Three of the four side openings in a track's end housings need a lid; the fourth takes the drive. The lid keeps fingers, spatter and coarse dirt away from the pulley's bearing. It needn't be airtight.

Datum is the pulley's axis on the housing's flat side face. The opening is a recess 80 mm across and 3.2 mm deep, with a 56 mm hole in its floor; axle and bearing end 20 mm behind the face. Above and below, a groove 28 mm wide and 3.2 mm deep leads out of it and may stay open. Around it are four M6 threads on a 100 mm circle, at 45° to the housing's edges. The flat face is 81 mm high, with an open screw channel above and below it. The whole housing is 100 mm high, and the lid must not stand out past that. People lean on these housings: allow 100 N on the middle of the lid. It comes off only when a bearing is changed. 3,000 a year.

A flat lid is enough, so it is laser cut from 2 mm 5052-H32 sheet, tumbled and anodised, with no bends and no tooling of its own.

The four threads stand 35.4 mm from the centre lines. A 90 mm square leaves 9.6 mm from each hole's centre to the edge, and stays 5 mm inside the housing's outline above and below. The corners have a 9 mm radius, which keeps about the same margin round the holes and leaves nothing sharp to catch a sleeve.

The holes are 6.6 mm, normal clearance for M6. With 100 N in the middle of an 80 mm opening, a simply supported 2 mm sheet bends by roughly 0.2 mm, so nothing behind it is touched.

CAD program (build123d, mm):

```python
"""End cover."""

from build123d import *

REDUCER_PCD = 100
DOWN = (Align.CENTER, Align.CENTER, Align.MAX)


def spaced(count, start=0):
    return [start + 360 * k / count for k in range(count)]


def around(radius, angles, z, facing=Location()):
    """Hole mouths on a circle; each one's z points out of the hole."""
    return [Rot(0, 0, a) * Pos(radius, 0, z) * facing for a in angles]


def drill(spots, d, depth):
    with Locations(*spots):
        Cylinder(d / 2, depth, align=DOWN, mode=Mode.SUBTRACT)


with BuildPart() as part:
    with BuildSketch():
        RectangleRounded(90, 90, 9)
    extrude(amount=2)
    drill(around(REDUCER_PCD / 2, spaced(4, 45), 2), 6.6, 2)

result = part.part
```
